Each wheel of a pool cleaner turns on a fixed hub that also closes the middle of the wheel to view; 80,000 a year are needed, for chlorinated water and sun. From the body's boss face outward, two bearings of 12 mm bore with plastic races lie at 0.1 to 6.1 mm and 23.5 to 29.5 mm, and an opening of 35 mm in the wheel begins at 31 mm. A steel sleeve, 8 mm across with a 9.2 x 1 mm flange ending at 32 mm, runs through the middle and takes the clamping of an M5 socket screw, whose 8.5 mm head ends at 37 mm; drive teeth load the wheel with up to 55 N near the inner bearing, and the cap must take a knock if the cleaner falls on its side.

The sleeve carries clamping and bending, so the hub only has to fill the space between steel and bearings and form the cap. Acetal does both in one moulding. It must be a copolymer grade stabilised against sunlight: plain acetal chalks and turns brittle in the sun, and the cap has knocks to take. Even if the inner bearing took all 55 N, the pressure would be 0.8 MPa (55 / (12 x 6)).

The spindle is 11.98 mm across. Two side cores form it, so it needs no draft and both bearings fit alike. Its shoulder stands 0.3 mm outside the outer bearing, so tightening the screw never squeezes the races.

The hub must stay on its sleeve during assembly. A press fit swells the plastic, which under a bearing would eat up its play. The bore therefore grips by 0.08 mm only on a 3 mm land midway between the bearings, and round the flange.

The cap is 34.4 mm across, clear of the wheel's opening, and domed, with the screw's head sunk level with its crown.

CAD program (CadQuery, mm):

```python
"""Hub. The wheel's fixed spindle; its head is the cap. It grips its steel sleeve round the flange, and between the bearings, where its swelling stretches no ring. z runs outward, and the body's boss face lies at z = -3."""

import math
import cadquery as cq

DRAFT = 0.6
PLAY = 0.3  # end float of moulded pieces
TYRE_X = 99.5
CAP_R = 17.2
CAP_UNDER = 29.9
CAP_EDGE = 31
CAP_CROWN = 34
BEARING_BORE = 12
BEARING_W = 6
BEARING_Z = (-2.9, 20.5)
AXLE_BOSS_H = 1
HUB_SCREW_Z = 29
SLEEVE_D = 8
SLEEVE_FLANGE = (9.2, 1)
SLEEVE_GRIP, SLEEVE_LAND = 0.08, 3  # its press in the hub
HALF_W = 95.5


def slope(length, angle=DRAFT):
    return abs(length) * math.tan(math.radians(angle))


LAND_Z = (sum(BEARING_Z) + BEARING_W) / 2  # the hub's grip on its sleeve, midway between the bearings


def outline(corners):
    """A polygon through corners (u, v) or (u, v, radius)."""
    points = [c[:2] for c in corners]
    sketch = cq.Sketch().polygon(points + points[:1])
    for u, v, radius in (c for c in corners if len(c) > 2):
        sketch = sketch.reset().vertices(cq.selectors.NearestToPointSelector((u, v, 0))).fillet(radius)
    return sketch.reset()


spindle, seat, shoulder = BEARING_BORE / 2 - 0.01, HALF_W + AXLE_BOSS_H - TYRE_X, BEARING_Z[1] + BEARING_W + PLAY
land, recess, floor = (SLEEVE_D - SLEEVE_GRIP) / 2, (SLEEVE_FLANGE[0] - SLEEVE_GRIP) / 2, HUB_SCREW_Z - SLEEVE_FLANGE[1]
start, end = LAND_Z - SLEEVE_LAND / 2, LAND_Z + SLEEVE_LAND / 2

bore = [(recess, HUB_SCREW_Z), (recess, floor), (land + slope(floor - end), floor), (land, end), (land, start), (land + slope(start - seat), seat)]
shank = [(spindle - 0.3, seat), (spindle, seat + 0.3), (spindle, shoulder), (7.4, shoulder), (7.4, CAP_UNDER - 0.2, 0.8)]
cap = [(CAP_R, CAP_UNDER), (CAP_R - 0.1, CAP_EDGE, 0.8), (10, CAP_CROWN - 0.6, 18), (recess + 0.25, CAP_CROWN, 0.4)]

result = (
    cq.Workplane("XZ")
    .placeSketch(outline(bore + shank + cap))
    .revolve(360, (0, 0, 0), (0, 1, 0))
)
```
